After a ramp has uncoupled two H0 vans, one can be pushed on without coupling again. This part makes that work: it lies over the hook, lets a rising loop push past it, drops back, and then holds that loop off the hook.

Dimensions are from its hinge pin, 1.0 mm in diameter; "out" is away from the van.

- The pin runs between two ears, 4.7 mm apart inside.
- The part rises through a 2.4 mm wide slot in the coupler's head.
- It rests on the hook's inner top edge, which is rounded to a radius of 0.8 mm. The hook's back is 8.8 mm out, and its top is 4.4 mm up.
- It must cover the hook almost to the push face, 12 mm out, so that the other van's loop gets beneath it.
- A beam edge 4.1 mm above the pin and 0.1 mm out limits its lift. It must still fall back by weight alone.
- No load but the loop's weight. Indoors; 200,000 a year.

Since only weight brings it back, the tongue must hang freely. It must also stay light, as the other van's loop has to lift it. It is a strip of 0.4 mm DC01, soft enough to curl, made in a progressive die and blackened.

One end curls 275° round the pin with a 1.2 mm bore. This eye is 4.3 mm wide and nearly fills the space between the ears, so the tongue can't rock. The blade is only 1.9 mm wide and has 0.25 mm each side in the slot.

The blade leaves the eye at a knee and slopes up at 18° to lie on the hook's edge. It is 13.2 mm long and ends 11.8 mm out, just short of the push face.

When lifted, it meets the beam's edge after 46°. The blade then stands at 64°, still short of upright, so it falls back on the hook.

CAD program (CadQuery, mm):

```python
"""Delay tongue. The delay tongue at rest on the hook; the hinge is the x axis."""

from math import cos, radians, sin, tan
import cadquery as cq

STRIP = 0.5
STRIP_R = 0.3
LOOP_T = 0.4
PIN_Z = 8.1
HOOK_S = 8.8
HOOK_Z = 12.5
TONGUE_W = 1.9
TONGUE_L = 13.2
TONGUE_SLOPE = 18
EYE = 275
EYE_D = 1.2
EYE_W = 4.3
CREST_R = STRIP_R + STRIP
TONGUE_TOP = (HOOK_Z - PIN_Z - CREST_R) * cos(radians(TONGUE_SLOPE)) - (HOOK_S + CREST_R) * sin(radians(TONGUE_SLOPE)) + CREST_R + LOOP_T


def step(point, length, angle):
    """The point that lies length further on, at that angle."""
    return point[0] + length * cos(radians(angle)), point[1] + length * sin(radians(angle))


t, back = LOOP_T, -(EYE_D + LOOP_T) / 2
inner, outer = EYE_D / 2, EYE_D / 2 + t
knee = (back, (TONGUE_TOP - t / 2) / cos(radians(TONGUE_SLOPE)) + back * tan(radians(TONGUE_SLOPE)))
tip = step(knee, TONGUE_L, TONGUE_SLOPE)

# The knee bends about a point straight above the hinge
square = TONGUE_SLOPE + 90
middle = (square + 180) / 2
bend = (0, knee[1] + back * tan(radians(90 - TONGUE_SLOPE) / 2))

blade = (
    cq.Workplane("YZ")
    .moveTo(-outer, 0)
    .lineTo(-outer, bend[1])
    .threePointArc(step(bend, outer, middle), step(bend, outer, square))
    .lineTo(*step(tip, t / 2, square))
    .lineTo(*step(tip, -t / 2, square))
    .lineTo(*step(bend, inner, square))
    .threePointArc(step(bend, inner, middle), (-inner, bend[1]))
    .lineTo(-inner, 0)
    .close()
    .extrude(TONGUE_W / 2, both=True)
)

# The eye is wider than the blade, so that the tongue doesn't rock
hinge = (0, 0)
eye = (
    cq.Workplane("YZ")
    .moveTo(-outer, t)
    .lineTo(-outer, 0)
    .threePointArc(step(hinge, outer, 180 + EYE / 2), step(hinge, outer, 180 + EYE))
    .lineTo(*step(hinge, inner, 180 + EYE))
    .threePointArc(step(hinge, inner, 180 + EYE / 2), (-inner, 0))
    .lineTo(-inner, t)
    .close()
    .extrude(EYE_W / 2, both=True)
)

result = blade.union(eye).faces(">Y").edges("not |X").fillet(0.3)
```
